The bolt joins the two halves of a grafting pruner and lets them turn by 28 degrees. From the outside of the fixed handle inwards it passes through:

- a nylon wall 3.0 mm thick with an 8.1 mm square hole, at the bottom of a 13.1 mm round recess;
- the frame plate, 3.5 mm, hole 6 mm;
- a running gap of 0.05 mm;
- the lever, 3.5 mm, hole 6 mm;
- a steel flanged washer, 3.8 mm in all, bore 6.1 mm;
- an M6 self-locking nut, 7 mm high.

The nut sets the running gap, and the gap must not change when the nylon swells or creeps. The bolt may not turn with the nut. Hand and blade together load it sideways with 720 + 300 = 1020 N. It shows on the outside of the tool and gets wet. We need 50,000 a year.

Two demands shape this bolt: it must not turn, and it must not squeeze the nylon. An 8 mm square neck under the head does both. It sits in the handle's square hole, and at 3.1 mm long it reaches through the 3.0 mm wall and seats on the steel plate, so the nylon keeps 0.1 mm of freedom.

The shank is 5.9 mm and stays plain for 12 mm, which takes it past the lever, so neither plate nor lever runs on thread. The 1020 N shears 27 mm² at about 37 MPa. M6 then continues to 22.5 mm, about 1.5 mm beyond the nut.

The head is a smooth dome, 12.5 mm across and 2.6 mm high, with nothing to catch on a glove.

At 50,000 a year it is headed from 23MnB4 wire in two blows, thread rolled, hardened and tempered to 30 HRC and plated against rust. The shape has no undercut, as heading requires.

CAD program (CadQuery, mm):

```python
"""Pivot bolt."""

import math
import cadquery as cq

STEEL = 3.5
PIVOT_D = 6
HEAD_FLOOR = 6.5
BOLT_HEAD_D, BOLT_HEAD_H, BOLT_RIM, BOLT_SQUARE, BOLT_SHANK, BOLT_PLAIN, BOLT_L = 12.5, 2.6, 0.8, 8, 5.9, 12, 22.5
BOSS_PLAY = 0.1
BOLT_NECK = HEAD_FLOOR - STEEL + BOSS_PLAY


def make_pivot_bolt():
    rim = (BOLT_HEAD_D / 2, -BOLT_RIM)
    # the domed head is a spherical cap, level at its crown
    dome_h = BOLT_HEAD_H - BOLT_RIM
    dome_r = (rim[0] ** 2 + dome_h ** 2) / (2 * dome_h)
    half = math.asin(rim[0] / dome_r) / 2
    dome_mid = (dome_r * math.sin(half), -BOLT_HEAD_H + dome_r * (1 - math.cos(half)))

    bolt = (
        cq.Workplane("XZ")
        .moveTo(0, -BOLT_HEAD_H)
        .threePointArc(dome_mid, rim)
        .lineTo(BOLT_HEAD_D / 2, 0)
        .lineTo(BOLT_SHANK / 2, 0)
        .lineTo(BOLT_SHANK / 2, BOLT_PLAIN)
        .lineTo(PIVOT_D / 2, BOLT_PLAIN)
        .lineTo(PIVOT_D / 2, BOLT_L - 0.6)
        .lineTo(PIVOT_D / 2 - 0.6, BOLT_L)
        .lineTo(0, BOLT_L)
        .close()
        .revolve(360, (0, 0), (0, 1))
    )
    neck = cq.Workplane("XY").box(BOLT_SQUARE, BOLT_SQUARE, BOLT_NECK, centered=(True, True, False))
    return bolt.union(neck)


result = make_pivot_bolt()
```
